The last belt of a robot arm's shoulder drive is 20 mm wide and bends 49 degrees round this roller, which presses on its smooth back. At the rated load the belt pulls 449 N, so the roller bears 2 x 449 x sin 24.4° = 370 N, at some 20 rpm. It is carried on one side only, by an M5 button-head screw (head 9.5 mm across, 2.75 high) in a steel plate, with a 0.5 mm shim between the plate and the first bearing's inner ring; the belt's middle runs 10.65 mm from that plate's face, and a fixed wall stands 21.2 mm from it. Ten a year are needed, for dry indoor use.

370 N on an overhung screw calls for two bearings with the belt between them. I use 5 x 13 x 4 ball bearings with their middles 2.5 and 14 mm from the plate; the belt's middle at 10.65 lies between. The outer one takes 370 x 8.15 / 11.5 = 262 N.

The roller is PETG, 24 mm across and 20.5 long, so the belt is backed over its whole width. It is printed on its end, which makes both seats round, and 5.5 mm of plastic is left outside them.

The outer seat is 8.9 mm deep for a 4 mm bearing. The screw's head therefore disappears inside the roller and stays clear of the wall. Between the seats a 7.6 mm bore keeps a loose spacer in line, through which the screw clamps both inner rings. The seats' floors are relieved, so that they touch the outer rings only.

The model, in CadQuery:

```python
"""Shoulder roller. Its axis is y: the steel plate's face lies at y = -35 and the wall at y = -56.2; the roller turns between them, 0.4 mm clear of the plate and 0.3 mm clear of the wall."""

import cadquery as cq

LEAD_IN = 0.5
PRESS = 0.08  # a bearing in a printed seat, or on a printed journal
SHIM = {5: (10, 0.5), 8: (14, 0.5), 10: (16, 1)}  # DIN 988: outside, thickness
B695 = (5, 13, 4)
STAGE_Y = ((2, -8.4), (-17.2, -33.4), (-35.4, -55.9))  # the teeth of each stage
SHOULDER_ROLLER_D = 24
SPACER = (5.2, 7, 7.5)
SLIDE_Y = (-35, -31)


def cylinder(d, span):
    """A cylinder on the y axis, from one y to another."""
    return cq.Workplane("XZ", origin=(0, span[0], 0)).circle(d / 2).extrude(span[0] - span[1])


def ring_face(bearing):
    """Diameters up to which a shoulder touches the inner ring only, and from which the outer ring only."""
    d, outside, _ = bearing
    return d + 0.3 * (outside - d), outside - 0.3 * (outside - d)


ROLLER_BEARING_Y = [SLIDE_Y[0] - SHIM[5][1] - k * (B695[2] + SPACER[2]) for k in (0, 1)]

(start, end), (first, second) = STAGE_Y[2], ROLLER_BEARING_Y

roller = cylinder(SHOULDER_ROLLER_D, STAGE_Y[2])
for mouth, floor, way, face in ((start, first - B695[2], -1, ">Y"), (end, second, 1, "<Y")):
    roller = (
        roller.cut(cylinder(B695[1] - PRESS, (mouth, floor)))
        .faces(face)
        .edges(cq.selectors.RadiusNthSelector(0))
        .chamfer(LEAD_IN)
        .cut(cylinder(ring_face(B695)[1], (floor, floor + way * LEAD_IN)))
    )
roller = roller.cut(cylinder(SPACER[1] + 0.6, STAGE_Y[2]))  # keeps the spacer in line

result = roller
```
